This is the handle of an electronic pipette, at most 45 mm thick and wiped with ethanol; 20,000 are needed a year. Heights are from the inner frame's lower face: a 1.5 mm latch flange under that face is clamped by two 2.2 mm screws from below, 8.5 mm to each side, with 14 mm round fingers hanging through and a push arm passing 6.4 to 9 mm in front, 4.7 mm left to 2.4 mm right; the frame's 32.7 mm deck lies at 69.1 to 71.2, with 1.5 mm side notches from 15.15 mm outwards, and an ejector reaches 14.4 mm forward from 21 up and 16.25 mm from 47 up. A finger-hook ring turns 60° either way from the back between 60.7 and 70.9, on a 35 × 1.2 mm O-ring at 62, until its 20° wide lug, reaching in to 16.6 mm from 64.8 up, is stopped, while a 20 mm ring slides below −7.

Glass-filled polypropylene stands ethanol and is stiff enough for a wall mostly about 2 mm thick. The outside tapers from 39 mm at the top to 26 mm, well inside the 45 mm allowed. The bore widens upwards, so one long core forms it and draws out at the top.

A shoulder at 60.5 carries the hook ring, and a 35 mm spigot above it centres the ring and its O-ring. The spigot is cut away 70° to each side of the back: 60° of swing plus half the lug. Two 1.4 mm splines enter the deck's notches and stop the handle twisting on the frame.

Below, a 2 mm floor clamps the latch. The screw heads sit partly on tabs 3.8 mm wide that reach in between the latch's fingers. The weak place is the spigot's top, where only about 0.8 mm of wall is left between deck and hook ring.

CAD program (CadQuery, mm):

```python
"""Grip. Heights here are from the end of the pipette's tip; the frame's lower face, the brief's zero, is at z = 168."""

import math

import cadquery as cq

PLAY = 0.2
CLEAR_D = 2.4
SOCKET_Z = 168
LATCH_T = 1.5
LATCH_R = 7
LATCH_SLOT = 4.2
DECK = 239.2
GRIP_SCREWS = [(-8.5, 0), (8.5, 0)]
SPLINE_X, SPLINE_W = 15.2, 1.4  # two splines in the grip locate the deck
ARM_FRONT = -9
ARM_RIGHT = 2.4
RAIL_X = -4.8
GRIP_TOP, GRIP_TOP_R, GRIP_Z, GRIP_R, GRIP_LEAN, GRIP_CUT = 228.5, 19.3, 149, 13.1, -1.3, 15
GRIP_BORE, FLOOR_Z, FLOOR_T, SPIGOT_R = 16.5, SOCKET_Z - LATCH_T, 2, 17.5
FRICTION_Z = 230
HOOK_TOP = DECK - 0.3
SWING = 60
LUG_ANGLE = 10
LUG_Z = 232.8


def both_sides(half):
    """A symmetric outline from its right half."""
    return [*half, *[(-x, *rest) for x, *rest in reversed(half) if x]]


def turned(*profile):
    return cq.Workplane("XZ").polyline(profile).close().revolve(360, (0, 0, 0), (0, 1, 0))


def front_wedge(half_angle):
    x, y = 25 * math.sin(math.radians(half_angle)), -25 * math.cos(math.radians(half_angle))
    return both_sides([(0, 0), (x, y), (x, -25)])


def ring(radius, y, z):
    return cq.Wire.makeCircle(radius, cq.Vector(0, y, z), cq.Vector(0, 0, 1))


def grip_section(z, inset):
    share = (z - GRIP_Z) / (GRIP_TOP - GRIP_Z)
    return ring(GRIP_R + (GRIP_TOP_R - GRIP_R) * share - inset, GRIP_LEAN * (1 - share), z)


top, bore_z = HOOK_TOP - 0.1, 214
outside = [grip_section(z, 0) for z in (GRIP_Z - 5, GRIP_TOP)]
inside = [grip_section(FLOOR_Z, 2), ring(GRIP_BORE - 0.2, 0, bore_z), ring(GRIP_BORE + 0.1, 0, top)]

# the splines widen downwards and have a bevelled tip
spline_flare = 50 * math.tan(math.radians(0.5))
spline_plane = cq.Workplane("XY", origin=(SPLINE_X + 1.5, 0, top - 0.5))
spline = (
    spline_plane.rect(3, SPLINE_W)
    .workplane(offset=-50)
    .rect(3 + 2 * spline_flare, SPLINE_W + 2 * spline_flare)
    .loft()
)
spline_tip = (
    cq.Workplane("XY", origin=(SPLINE_X + 1.5, 0, top - 0.5))
    .rect(3, SPLINE_W)
    .extrude(0.5, taper=30)
)
room = cq.Workplane(obj=cq.Solid.makeLoft(inside, True))
for tool in (spline, spline_tip):
    room = room.cut(tool).cut(tool.mirror("YZ"))

# cut-out for the hook's lug
lug_flare = 8 * math.tan(math.radians(1)) / math.sin(math.radians(SWING + LUG_ANGLE))
lug_room = (
    cq.Workplane("XY", origin=(0, 0, LUG_Z - 0.3))
    .polyline(front_wedge(SWING + LUG_ANGLE))
    .close()
    .workplane(offset=8)
    .center(0, lug_flare)
    .polyline(front_wedge(SWING + LUG_ANGLE))
    .close()
    .loft()
    .rotate((0, 0, 0), (0, 0, 1), 180)
)

rail_w = ARM_RIGHT - RAIL_X + 0.3
floor_outline = (
    cq.Sketch()
    .circle(LATCH_R + PLAY)
    .push(GRIP_SCREWS)
    .rect(5, LATCH_SLOT - 2 * PLAY, mode="s")  # tabs between the latch's fingers
    .reset()
    .push([(RAIL_X - 0.1 + rail_w / 2, ARM_FRONT - PLAY + 3)])
    .rect(rail_w, 6)
    .reset()
    .push(GRIP_SCREWS)
    .circle(CLEAR_D / 2)
    .reset()
    .clean()
)
floor_holes = cq.Workplane("XY", origin=(0, 0, FLOOR_Z)).placeSketch(floor_outline).extrude(-FLOOR_T)

below = (
    cq.Workplane("XY", origin=(0, 0, GRIP_Z - 1))
    .transformed(rotate=(-GRIP_CUT, 0, 0))
    .rect(60, 60)
    .extrude(-20)
)
hollow = cq.Solid.makeCone(
    11.5, 11.2, 22, cq.Vector(0, GRIP_LEAN + 0.2, FLOOR_Z - FLOOR_T - 22), cq.Vector(0, 0, 1)
)
grip = (
    cq.Workplane(obj=cq.Solid.makeLoft(outside))
    .cut(below)
    .faces("<Z")
    .edges()
    .fillet(0.6)
    .union(
        turned(
            (0, GRIP_TOP),
            (18.36, GRIP_TOP),
            (18.33, FRICTION_Z),
            (SPIGOT_R + 0.01, FRICTION_Z),
            (SPIGOT_R - 0.12, top),
            (0, top),
        )
    )
    .cut(room)
    .cut(lug_room)
    .cut(cq.Workplane(obj=hollow))
    .cut(floor_holes)
)

result = grip
```
